- Driven by a gear hub, this shaft moves a nut through 24 mm and stays in place itself.
- Heights are from the top of its thrust ball bearing, size 51100: 10 mm bore, 24 mm outside, 9 mm high.
- Plain bush below: 10 mm bore, from −21 to −11 mm. A 1 mm shim ring and a 10 × 1 mm circlip keep the shaft from rising; allow 0.2 mm of play.
- Nut: 1/4-28 UNF. It occupies −69 to −51 mm at one end of the stroke and −45 to −27 mm at the other.
- Hub: rests at 3 mm, 6.35 mm bore up to 23 mm, with two M4 set screws at 7 mm, 90 degrees apart.
- Normal pull 279 N. A hand can apply 3 N m against a stop, giving 6.2 kN down or 2.65 kN up.
- Greased, in air. 1,000 a year.

The hand at the stop sizes this shaft, not the tuning load. Its weakest section is the 5 mm relief between journal and thread. There 6.2 kN gives 316 MPa and 3 N m adds 122 MPa of shear, together about 380 MPa. Aged 17-4PH in condition H1150 yields at roughly 700 MPa, and it is bought as bar in that state, so no heat treatment follows turning.

A 19 mm collar, 3 mm thick, sits on the bearing. Below it a 10 mm seat centres the upper washer, then the journal drops to 9.97 mm to run in the bush. The circlip groove is 9.6 mm in diameter. At 2.65 kN its wall sees about 470 MPa.

The thread is 39 mm long, down to −65.9 mm, so it holds the nut at both ends of the stroke. The top is a 6.3 mm shaft with two milled flats, 0.5 mm deep, under the set screws. They give the screws a seat and keep burrs out of the hub's bore.

CAD program (build123d, mm):

```python
"""Lead screw."""

from build123d import *

FIT = 0.05  # comes off the shaft in braze joints and sliding fits
CHAMFER = 0.5
CUP_Z = 153
RELIEF_L = 2
HOUSING_L = 33
SEAT_L = 5
SEAT_WALL = 9
JOURNAL_D = 9.97
BUSH_FLANGE_L = 3
SHIM_T = 1
BEARING_BORE = 10
BEARING_L = 9
CLIP_T, CLIP_GROOVE_D, CLIP_GROOVE_L, CLIP_PLAY, CLIP_LAND = 1, 9.6, 1.1, 0.2, 1.7  # DIN 471
SCREW_D = 6.35
SCREW_L = 41
SCREW_RELIEF_D = 5
COLLAR_D, COLLAR_L, WASHER_SEAT_L = 19, 3, 4
SHAFT_D, SHAFT_L, FLAT_DEPTH, FLAT_L = 6.35, 20.5, 0.5, 6  # 1/4 inch shaft
SET_SCREW_Z = 197
SET_SCREW_ANGLES = (0, 90)
BEARING_Z = CUP_Z + HOUSING_L - SEAT_L
COLLAR_Z = BEARING_Z + BEARING_L
BUSH_Z = BEARING_Z - SEAT_WALL
SHIM_Z = BUSH_Z - BUSH_FLANGE_L - CLIP_PLAY - SHIM_T
CLIP_Z = SHIM_Z - CLIP_T
JOURNAL_L = COLLAR_Z - CLIP_Z + CLIP_LAND
UP = (Align.CENTER, Align.CENTER, Align.MIN)


def half_section(*corners):
    """The sketch of a round piece, from corners (diameter, z) or (diameter, z, fillet radius)."""
    with BuildSketch(Plane.XZ) as sketch:
        Polygon(*[(d / 2, z) for d, z, *_ in corners], align=None)
        for d, z, *radius in corners:
            if radius:
                fillet(sketch.vertices().sort_by_distance((d / 2, z))[0], radius[0])
    return sketch.sketch


def rim(piece, z):
    """The largest round edge of a piece at that height."""
    return piece.edges().filter_by(GeomType.CIRCLE).filter_by_position(Axis.Z, z - 0.01, z + 0.01).sort_by(SortBy.RADIUS)[-1]


def radial(angle, radius, z):
    """A plane that looks outward from the axis."""
    return Plane(Rot(Z=angle) * Location((radius, 0, z), (0, 90, 0)))


groove, tip, shaft = CLIP_Z - COLLAR_Z, -JOURNAL_L - SCREW_L, SHAFT_D - FIT
body = half_section((0, tip), (SCREW_D, tip), (SCREW_D, -JOURNAL_L - RELIEF_L), (SCREW_RELIEF_D, -JOURNAL_L - RELIEF_L),
                    (SCREW_RELIEF_D, -JOURNAL_L), (JOURNAL_D, -JOURNAL_L), (JOURNAL_D, groove), (CLIP_GROOVE_D, groove),
                    (CLIP_GROOVE_D, groove + CLIP_GROOVE_L), (JOURNAL_D, groove + CLIP_GROOVE_L),
                    (JOURNAL_D, -WASHER_SEAT_L - CHAMFER), (BEARING_BORE, -WASHER_SEAT_L), (BEARING_BORE, 0),
                    (COLLAR_D, 0), (COLLAR_D, COLLAR_L), (shaft, COLLAR_L), (shaft, COLLAR_L + SHAFT_L), (0, COLLAR_L + SHAFT_L))
with BuildPart() as screw:
    revolve(body, Axis.Z)
    chamfer(rim(screw, tip), 1.5 * CHAMFER)
    chamfer([rim(screw, -JOURNAL_L), rim(screw, COLLAR_L + SHAFT_L)], CHAMFER)
    with Locations([radial(angle, shaft / 2 - FLAT_DEPTH, SET_SCREW_Z - COLLAR_Z) for angle in SET_SCREW_ANGLES]):
        Box(FLAT_L, SHAFT_D, 2 * FLAT_DEPTH, align=UP, mode=Mode.SUBTRACT)  # flats for the set screws

result = screw.part
```
